- Clamps a motor's front bearing into its aluminium hub, so that the shaft cannot move endways.
- Datum: the hub's rear face, z rearward; angles seen from the rear.
- Bearing: outer ring 62 mm across, standing 2.7 mm out of the hub. Its inside edge is 51.8 mm across; the seal and inner ring must stay free.
- Three M4 screws come through the hub from the front, on a 75 mm circle at 60°, 180° and 300°, and end at z = 7.2.
- Once the rotor is in, nobody can reach this part. It must ride in on the bearing and present itself to the screws.
- For turning it, the hub has a 4.2 mm hole at 0° on the same circle, 8 deep, its mouth countersunk to 6.2 mm. The hub is warmed to 80 °C, so that the bearing slides in and can still turn.
- The plastic lips of the winding's insulator begin at z = 7.7, its copper at z = 12.7.
- Thrust 392 N rearward; 3,000 a year.

Because the screws come in blind, the threads have to be in this ring. Steel holds M4 threads well in little thickness, so it is a laser-cut blank of 6 mm S235. The recess is then turned, the screw holes are drilled and tapped, the dowel's hole is drilled and reamed to 3.99 mm, and the ring is zinc plated, which brings that hole to 3.98 mm.

The recess is 61.99 mm across and 2.5 mm deep. That is its plated size: 5 µm of zinc takes 0.01 mm off the diameter, so it is turned to 62.00 mm. It pushes onto the bearing with 0.01 mm of grip, so the ring is centred and stays on while the rotor goes in. A 4 mm dowel, pressed in at 0°, finds the hub's hole and turns the threads to the screws.

The remaining lip is 3.5 mm thick with a 55 mm bore, so it bears only on the outer ring. The rim stops 0.2 mm short of the hub, and all the clamping force goes into the bearing. Each screw shares about 131 N of thrust. The outside is 88 mm, which leaves 4.5 mm of steel beyond the threads.

The part in CadQuery (millimetres):

```python
"""Bearing retainer. The bearing centres it, and a dowel turns its threads to the hub's holes.

Here z = 0 is the ring's rim, which lies 0.2 mm behind the hub's rear face.
"""

import math
import cadquery as cq

PRESS = 0.02
PUSH = 0.01
EDGE_BREAK = 0.3
DOWEL_D = 4
FRONT_BEARING = (30, 62, 16)
FRONT_SEAT_D = FRONT_BEARING[1] - PUSH
RETAINER_RECESS = 2.5  # it is pushed over the outer ring, and rides there until it is screwed down
FRONT_SHOULDER_D = 55
RETAINER_D = 88
RETAINER_T = 6
RETAINER_PCD = 75


def polar(r, angle):
    return r * math.cos(math.radians(angle)), r * math.sin(math.radians(angle))


def ring_of(pcd, count, first):
    return [polar(pcd / 2, first + k * 360 / count) for k in range(count)]


RETAINER_HOLES = ring_of(RETAINER_PCD, 3, 60)
RETAINER_DOWEL = polar(RETAINER_PCD / 2, 0)

recess = cq.Workplane("XY").circle(FRONT_SEAT_D / 2).extrude(RETAINER_RECESS)

retainer = (
    cq.Workplane("XY")
    .circle(RETAINER_D / 2)
    .circle(FRONT_SHOULDER_D / 2)
    .extrude(RETAINER_T)
    .cut(recess)
    .faces("<Z")
    .edges(cq.selectors.RadiusNthSelector(0))
    .chamfer(EDGE_BREAK)
    .faces(">Z")
    .workplane(origin=(0, 0, 0))
    .pushPoints(RETAINER_HOLES)
    .hole(4)
    .faces(">Z")
    .workplane(origin=(0, 0, 0))
    .pushPoints([RETAINER_DOWEL])
    .hole(DOWEL_D - PRESS)
)

result = retainer
```
